Design the housing joining a lift's motor, lead screw and base; 300 yearly. Datum: motor face x = 0, screw axis y = z = 0.

- Motor: 38.1 mm pilot, M4 screws on a 47.14 mm square.
- Coupling: 26 mm diameter, x = 11 to 37, tightened from above under a lid with M2 screws at (5, ±18), (58, ±12).
- Bearings: two, 22 x 7 mm, ending at x = 63.7. A 35 x 4 mm retainer clamps them from the motor side: four M3 and a 3 mm pin on a 29 mm circle.
- Base: starts at x = 54, top z = -20.5; M5 at (60, ±22.5), 4 mm dowels at (60, ±5). Bench: z = -28.5.
- Rods: 10 mm, ending at x = 58, y = ±13.5, z = -11.5.
- Connector box: 52 x 28 mm on the -y side from x = 0, M2.5 at (26, ±10); its leads need 6 mm behind it. A harness arrives from the base at y = -14.

Thrust: 860 N toward the motor. Carriage-side face: x = 66.

Motor, bearings and screw must share an axis, so I bore their seats from the motor's side in one setting, each bore smaller than the last: 38.15 mm for the pilot, 35.1 for the retainer, 22 for the bearings. Bearings, retainer and coupling all pass in that way. The part is milled from a block of 6061-T6, 66 x 56 x 55 mm.

The bearing seat is 13.7 mm deep for a 14 mm pair, so the retainer really clamps it. The retainer also takes the thrust, 215 N on each M3 screw.

A 12 mm foot stands on the base. The thrust tips it with 860 N x 20.5 mm = 17.6 N m, so its two M5 x 50 screws run down the full height and need a controlled torque.

The coupling's room is open at the top for a key. The side wall is 8 mm thick; a recess 6.5 mm deep in it holds the connector's leads and leaves 1.5 mm between them and the turning coupling. A channel underneath and a slot up the wall bring in the harness.

The part in CadQuery (millimetres):

```python
"""Motor housing."""

import math
import cadquery as cq

PLATE_T = 8
ROD_D = 10
ROD_H = 9
SOCKET_DEEP = 8.2
LOWER_ROD_Y = 13.5
FOOT_T, FOOT_SCREW_Y = 12, 22.5
FOOT_SCREW_L, BASE_GRIP, SUPPORT_DOWEL_Y = 50, 7.5, 5
DOWEL_D = 4
DOWEL_IN_BLOCK = 6
AXIS_Z = 28.5
MOTOR_PITCH = 47.14
MOTOR_PILOT = 38.1
MOTOR_THREAD = 8.2
HOUSING_L, HOUSING_W, HOUSING_TOP, HOUSING_EDGE = 66, 56, 27, 2.5
CAVITY_X0, CAVITY_X1, CAVITY_W, CAVITY_FLOOR, CAVITY_R = 10, 47.5, 40, -20, 6.5
THRUST_X = 50  # floor of the retainer's pilot, where the bearing seat begins
STEP_X, STEP_Z = HOUSING_L - FOOT_T - 0.2, PLATE_T - AXIS_Z  # the foot stands on the base's end
WIRE_ROOM_L, WIRE_ROOM_DEEP = 44, 6.5  # behind the connector box, walled off from the coupling
RISER_X, RISER_L, RISER_W = 34, 10, 5  # the harness's plug goes up through it
CHANNEL_DEEP, CHANNEL_TURN_X, CHANNEL_SLANT = 6.5, 46, 9  # under the housing, from the base's groove to the riser
LID_THREAD = 5.5
LID_SCREWS = [(5, -18), (5, 18), (58, -12), (58, 12)]
BOX_L = 52
BOX_SCREW_Z = 10
BOX_ROOM_H = 14
BOX_ROOM_R = 3.2
JACK_D = 2.845
THRUST_OD, THRUST_W, THRUST_SHOULDER_D = 22, 7, 18  # 708 angular contact pair
THRUST_SEAT = 2 * THRUST_W - 0.3  # the pair stands proud, so that the retainer clamps it
RETAINER_D = 35
RETAINER_PCD = 29
KEY_PIN_D = 3
KEY_PIN_ANGLE = 45
GROOVE_W = 6
GROOVE_EXIT_Y = -14
SLIP = 0.02
LEAD_IN = 0.4
PILOT_SEAT = MOTOR_PILOT + 0.05
RETAINER_SEAT, KEY_PIN_HOLE = RETAINER_D + 0.1, KEY_PIN_D + 0.1
PITCH = {2: 0.4, 2.5: 0.45, 3: 0.5, 4: 0.7, 5: 0.8, 6: 1, 8: 1.25}
TAP_DRILL = {2: 1.6, 2.5: 2.05, 3: 2.5, 4: 3.3, 5: 4.2, 6: 5, JACK_D: 2.25}
CLEAR = {2: 2.4, 2.5: 2.9, 3: 3.4, 4: 4.5, 5: 5.5}
CBORE = {2.5: 5, 3: 6, 4: 7.5, 5: 9}
CSK = 2.24  # ISO 10642 head, in diameters
POINT = math.tan(math.radians(20))  # a 140 degree drill's tip, in radii
FOOT_X = HOUSING_L - FOOT_T / 2
AXIS_H = AXIS_Z - PLATE_T
SIDES = (-1, 1)
MOTOR_HOLES = [(i * MOTOR_PITCH / 2, j * MOTOR_PITCH / 2) for i in SIDES for j in SIDES]
RETAINER_HOLES = [(RETAINER_PCD / 2 * i, RETAINER_PCD / 2 * j) for i, j in ((1, 0), (0, 1), (-1, 0), (0, -1))]
KEY_PIN_AT = (RETAINER_PCD / 2 * math.cos(math.radians(KEY_PIN_ANGLE)), RETAINER_PCD / 2 * math.sin(math.radians(KEY_PIN_ANGLE)))
CHANNEL_PATH = [(STEP_X + GROOVE_W, GROOVE_EXIT_Y), (CHANNEL_TURN_X, GROOVE_EXIT_Y), (CHANNEL_TURN_X - CHANNEL_SLANT, GROOVE_EXIT_Y - CHANNEL_SLANT)]
RISER_Y = WIRE_ROOM_DEEP - HOUSING_W / 2 - RISER_W / 2
UP = (0, 0, 0)
DOWN = (180, 0, 0)
FORE = (0, 90, 0)
AFT = (0, -90, 0)
OUT = (90, 0, 0)


def turned(outline):
    """A solid of revolution about z, from (radius, z) corners."""
    return cq.Workplane("XZ").polyline(outline).close().revolve(360, (0, 0, 0), (0, 1, 0))


def hole(*steps, lead=0, point=False):
    """The room of a hole down from z = 0: (diameter, depth) steps, with a chamfer at the mouth, and a drill's point at the far end."""
    r = steps[0][0] / 2
    outline, top = [(0, 0), *([(r + lead, 0)] if lead else [])], lead
    for d, depth in steps:
        outline += [(d / 2, -top), (d / 2, -depth)]
        r, top = d / 2, depth
    return turned([*outline, (0, -top - point * r * POINT)])


def drill_depth(d, thread):
    return round(thread + 1.5 * PITCH[d] + 0.2, 1)


def tapped(d, thread):
    return hole((d, thread), (TAP_DRILL[d], drill_depth(d, thread)), point=True)


def countersunk(d, depth):
    return hole((CLEAR[d], depth), lead=(CSK * d - CLEAR[d]) / 2)


def dowel_hole(d, depth):
    return hole((d, depth), (DOWEL_D - 0.2, depth + 0.6), lead=0.3, point=True)


def rod_socket(depth=SOCKET_DEEP):
    return hole((ROD_D + SLIP, depth), lead=LEAD_IN)


def placed(tool, facing, points):
    """Copies of a hole's room with their mouths at the points."""
    return cq.Compound.makeCompound([tool.val().moved(cq.Location(p, facing)) for p in points])


def cable_way(corners, deep):
    way = cq.Workplane("XY")
    for a, b in zip(corners, corners[1:]):
        angle = math.degrees(math.atan2(b[1] - a[1], b[0] - a[0]))
        way = way.union(
            cq.Workplane("XY")
            .center((a[0] + b[0]) / 2, (a[1] + b[1]) / 2)
            .slot2D(math.dist(a, b) + GROOVE_W, GROOVE_W, angle)
            .extrude(deep)
        )
    return way


half = HOUSING_W / 2
housing = (
    cq.Workplane("XZ")
    .polyline([(0, -half), (STEP_X, -half), (STEP_X, STEP_Z), (HOUSING_L, STEP_Z), (HOUSING_L, HOUSING_TOP), (0, HOUSING_TOP)])
    .close()
    .extrude(half, both=True)
    .faces(">Z")
    .edges("|X")
    .chamfer(HOUSING_EDGE)
)
cavity = (
    cq.Workplane("XY", origin=((CAVITY_X0 + CAVITY_X1) / 2, 0, CAVITY_FLOOR))
    .rect(CAVITY_X1 - CAVITY_X0, CAVITY_W)
    .extrude(HOUSING_W)
    .edges("|Z")
    .fillet(CAVITY_R)
)
pilot = hole((PILOT_SEAT, CAVITY_X0 + CAVITY_R), (RETAINER_SEAT, THRUST_X), lead=LEAD_IN)
thrust_seat = hole((THRUST_OD, THRUST_SEAT), (THRUST_SHOULDER_D, HOUSING_L - THRUST_X), lead=LEAD_IN)
housing = (
    housing.cut(cavity)
    .cut(placed(pilot, AFT, [(0, 0, 0)]))
    .cut(placed(thrust_seat, AFT, [(THRUST_X, 0, 0)]))
    .cut(placed(tapped(4, MOTOR_THREAD), AFT, [(0, y, z) for y, z in MOTOR_HOLES]))
    .cut(placed(countersunk(3, HOUSING_L - THRUST_X), FORE, [(HOUSING_L, y, z) for y, z in RETAINER_HOLES]))
    .cut(placed(hole((KEY_PIN_HOLE, HOUSING_L - THRUST_X)), FORE, [(HOUSING_L, *KEY_PIN_AT)]))
    .cut(placed(rod_socket(), FORE, [(HOUSING_L, s * LOWER_ROD_Y, ROD_H - AXIS_H) for s in SIDES]))
    .copyWorkplane(cq.Workplane("XY", origin=(FOOT_X, 0, HOUSING_TOP)))
    .pushPoints([(0, s * FOOT_SCREW_Y) for s in SIDES])
    .cboreHole(CLEAR[5], CBORE[5], HOUSING_TOP - STEP_Z - FOOT_SCREW_L + BASE_GRIP)
    .cut(placed(dowel_hole(DOWEL_D + SLIP, DOWEL_IN_BLOCK), DOWN, [(FOOT_X, s * SUPPORT_DOWEL_Y, STEP_Z) for s in SIDES]))
    .cut(placed(tapped(2, LID_THREAD), UP, [(x, y, HOUSING_TOP) for x, y in LID_SCREWS]))
)

# the leads' slack lies behind the connector box
wire_room = (
    cq.Workplane("XZ", origin=(BOX_L / 2, -half, 0))
    .rect(WIRE_ROOM_L, BOX_ROOM_H)
    .extrude(-WIRE_ROOM_DEEP)
    .edges("|Y")
    .fillet(BOX_ROOM_R)
)
housing = housing.cut(wire_room).cut(
    placed(hole((2.5, half - CAVITY_W / 2)), OUT, [(BOX_L / 2, -half, s * BOX_SCREW_Z) for s in SIDES])
)

# the harness comes in from the base's groove
channel = cable_way(CHANNEL_PATH, CHANNEL_DEEP).translate((0, 0, -half))
riser = cq.Workplane("XY", origin=(RISER_X, RISER_Y, -half)).slot2D(RISER_L, RISER_W).extrude(half)
housing = housing.cut(channel).cut(riser)

result = housing
```
